Each pole of a relay has one moving contact, on a blade that must be both spring and conductor. Lengths are from the front face of the plastic carrier that is moulded round the blade.

- Carrier: grips the blade over 11.5 mm behind that face. For the first 4.1 mm in front, a cheek stands 1.5 mm from the blade's centre line.
- Contact: a silver rivet with a 1.3 mm shank and a 2.8 mm head on each side, 8.7 mm in front. At rest it sits 0.21 mm above the plane of the gripped part, against the upper fixed contact.
- Stroke: after meeting the lower fixed contact, the carrier travels on by 0.23 mm. That must give about 0.5 N.
- Supply: a stranded lead of 0.5 mm², soldered on 13.4 mm behind.
- 10 A continuously, in a closed case at 55 °C ambient. Heat in the blade should stay near 0.1 W.
- Two per relay, 4,000,000 a year.

Force and heat pull in opposite directions: a thick blade runs cool but is too stiff. At 0.25 x 2.8 mm with 8.7 mm free, the stiffness is 3 x 138,000 x 0.00365 / 8.7³ = 2.3 N/mm. The 0.23 mm of overtravel then gives 0.53 N, and 0.53 x 8.7 / 0.0292 = 158 MPa at the carrier.

Current flows along 22 mm of this strip. Beryllium copper C17410, at half the conductivity of copper, makes that 1.1 milliohms, or 0.11 W at 10 A. Phosphor bronze would make over three times the heat. The strip comes mill hardened and is stamped in a progressive die.

Inside the carrier the blade widens to 3.4 mm, and those shoulders key it against being pulled out. Just in front, a 1.5° kink lifts the contact the 0.21 mm to its upper partner. It is set 0.65° further before assembly, because that partner presses the blade back by 0.09 mm.

The end widens to 4 mm round the 1.35 mm rivet hole, which leaves 0.66 mm² of metal, close to the blade's 0.7 mm². At the tail, the lead hooks through a 1.2 mm eye before soldering.

The model, in build123d:

```python
"""Contact spring, as it rests against the upper contact. y = 0 lies 8.7 behind the carrier's front face; +Y runs toward the rivet."""

from math import cos, radians
from build123d import *

PIN_T = 0.5
NC_Z = 23.8
HEAD_W = 4
LEAD_HOLE = 1.2  # a pole's lead is hooked through an eye in its blade
HINGE_Y = 9.3
HINGE_Z = 17.8
SWING = 2.9
CONTACT_Y = 26.5
BUTTON_H = 0.7
RIVET_HOLE = 1.35
BLADE_T, BLADE_W, KEY_W, BLADE_TAIL, LEAD_Y = 0.25, 2.8, 3.4, -6, -4.7  # it is wider where it keys into the carrier
KINK_Y = 9.2
KINK = 1.5
KINK_R = 2
ROCKED = Location((0, HINGE_Y, HINGE_Z), (SWING, 0, 0))
BUTTON = (ROCKED.inverse() * Pos(0, CONTACT_Y, NC_Z - (PIN_T + BLADE_T) / 2 - 2 * BUTTON_H)).position
REACH = (BUTTON.Y - KINK_Y) / cos(radians(KINK)) - radians(KINK) * KINK_R


def profile(corners):
    """A face from its corners, (x, y) or (x, y, radius)."""
    with BuildSketch() as face:
        with BuildLine():
            Polyline([c[:2] for c in corners], close=True)
        make_face()
        for x, y, r in (c for c in corners if len(c) == 3):
            fillet(face.vertices().sort_by_distance((x, y, 0))[0], r)
    return face.sketch


def flipped(corners):
    return [(-x, *rest) for x, *rest in reversed(corners)]


def both(half):
    return half + flipped(half)


BLADE_ROOT = [(BLADE_W / 2, BLADE_TAIL, 0.8), (BLADE_W / 2, -1.2), (KEY_W / 2, -0.8), (KEY_W / 2, 7.2), (BLADE_W / 2, 7.6)]
BLADE_TIP = [(BLADE_W / 2, REACH - 3), (HEAD_W / 2, REACH - 2), (HEAD_W / 2, REACH + 2, 1)]
KINKED = Pos(0, KINK_Y, KINK_R + BLADE_T / 2) * Rot(KINK, 0, 0) * Pos(0, 0, -KINK_R - BLADE_T / 2)

with BuildPart() as blade:
    with BuildSketch():
        add(profile(both(BLADE_ROOT + [(BLADE_W / 2, KINK_Y)])))
        with Locations((0, LEAD_Y)):
            Circle(LEAD_HOLE / 2, mode=Mode.SUBTRACT)
    extrude(amount=BLADE_T / 2, both=True)
    revolve(blade.faces().sort_by(Axis.Y)[-1], Axis((0, KINK_Y, KINK_R + BLADE_T / 2), (1, 0, 0)), KINK)
    with BuildSketch(Plane(KINKED)):
        add(profile(both([(BLADE_W / 2, 0)] + BLADE_TIP)))
        with Locations((0, REACH)):
            Circle(RIVET_HOLE / 2, mode=Mode.SUBTRACT)
    extrude(amount=BLADE_T / 2, both=True)

result = blade.part
```
